40,000 a year of this screw: it holds an end cover on an air cylinder's barrel, and the customer's machine bolts to it.

Datum is the floor of the cover's counterbore, where the screw bears. The counterbore is 9 mm wide, and the cover's outer face lies 8.3 mm above; nothing may stand out of it. Below the datum are 2.2 mm of cover and then the barrel, with a 6.4 mm clearance hole down to 10.2 mm and an M6 thread from there to 22.2 mm.

The machine's M4 screw enters from the outer face and needs thread from at most 5 mm down to 17 mm below that face. Alternatively an M3 bolt, with a 5.5 x 3 mm head, must pass right through with its head sunk.

Pressure and stop blows together pull up to about 310 N on each screw. It is tightened to 3.5 N m.

One screw has to be a fastener outside and a nut inside. At this volume it is cold headed with its socket, thread rolled, then drilled and tapped, in 23MnB4 that is hardened and zinc plated.

The head is 8.3 x 8 mm and sits 0.3 mm below the cover's face. A twelve-point socket, 6.1 mm across flats and 3.5 mm deep, takes a 6 mm key and also swallows the M3 bolt's head.

The two threads never share a wall. The M4 runs from the socket floor to 8.7 mm below the bearing face; the M6 begins at 9 mm and ends at 20 mm. Overlapped, they would leave only about 0.4 mm between M4 crest and M6 root; here the M4 has 1 mm of plain shank round it.

A 3.3 mm hole through the rest passes the M3 bolt. The weakest section is 9.3 mm². Tightening pulls about 2900 N (3.5 N m / (0.2 x 6 mm)); with all of the 310 N on top that gives 345 MPa, or about 390 MPa with the twist. Hardened to class 8.8, which yields at 640 MPa, the screw holds.

The part in build123d (millimetres):

```python
"""Cover screw. A hollow collar screw; the head bears on z = 0."""

import math
from build123d import *

EDGE = 0.2  # broken edges
LEAD = 0.3  # lead-in of seats and rods
COARSE = {2.5: 0.45, 3: 0.5, 4: 0.7, 5: 0.8, 6: 1}  # ISO metric pitches
TIE_D = 6  # M6 for the cover screws
POCKET_L = 8.3
HEAD_D, HEAD_L = 8.3, 8
SOCKET_AF, SOCKET_L = 6.1, 3.5  # twelve points, for a 6 mm hexagon key
SOCKET_SINK = 0.55
SHANK_L = 20
MOUNT_D, MOUNT_DEPTH = 4, 17  # M4 mounting thread inside the screw, to this depth below the cover's face
MOUNT_L = MOUNT_DEPTH - (POCKET_L - HEAD_L) - SOCKET_L
DOWN = (Align.CENTER, Align.CENTER, Align.MAX)


def half_section(points, plane=Plane.XZ):
    """What a round piece is revolved from: (radius, z), or (x, radius) on another plane."""
    with BuildSketch(plane) as sketch:
        with BuildLine():
            Polyline(*points, close=True)
        make_face()
    return sketch.sketch


def tap_drill(d):
    return round(d - COARSE[d], 2)


def seat(d, depth, lead=LEAD, angle=45):
    """A flat-bottomed bore down from z = 0, with its lead-in."""
    with BuildPart() as hole:
        revolve(half_section([(0, 0), (d / 2 + lead * math.tan(math.radians(angle)), 0), (d / 2, -lead), (d / 2, -depth), (0, -depth)]), Axis.Z)
    return hole.part


def socket():
    """Twelve points: two hexagons, 30 degrees apart."""
    with BuildSketch() as sketch:
        for turn in (0, 30):
            RegularPolygon(SOCKET_AF / 2, 6, major_radius=False, rotation=turn)
    return sketch.sketch


def cover_screw_head():
    """Its section from the bearing face, over the rim, into the socket's countersink."""
    r, flats = HEAD_D / 2, SOCKET_AF / 2
    return [(r - EDGE, 0), (r, EDGE), (r, HEAD_L - EDGE), (r - EDGE, HEAD_L), (flats + SOCKET_SINK, HEAD_L), (flats, HEAD_L - SOCKET_SINK), (0, HEAD_L - SOCKET_SINK)]


shank, tip = TIE_D / 2, COARSE[TIE_D] / 2
with BuildPart() as screw:
    revolve(half_section([(0, -SHANK_L), (shank - tip, -SHANK_L), (shank, tip - SHANK_L), (shank, 0), *cover_screw_head()]), Axis.Z)
    extrude(Plane.XY.offset(HEAD_L) * socket(), SOCKET_L, dir=(0, 0, -1), mode=Mode.SUBTRACT)
    with Locations((0, 0, HEAD_L - SOCKET_L)):
        add(seat(MOUNT_D, MOUNT_L, EDGE), mode=Mode.SUBTRACT)
        Cylinder(tap_drill(MOUNT_D) / 2, HEAD_L + SHANK_L, align=DOWN, mode=Mode.SUBTRACT)  # passes an M3 through bolt

result = screw.part
```
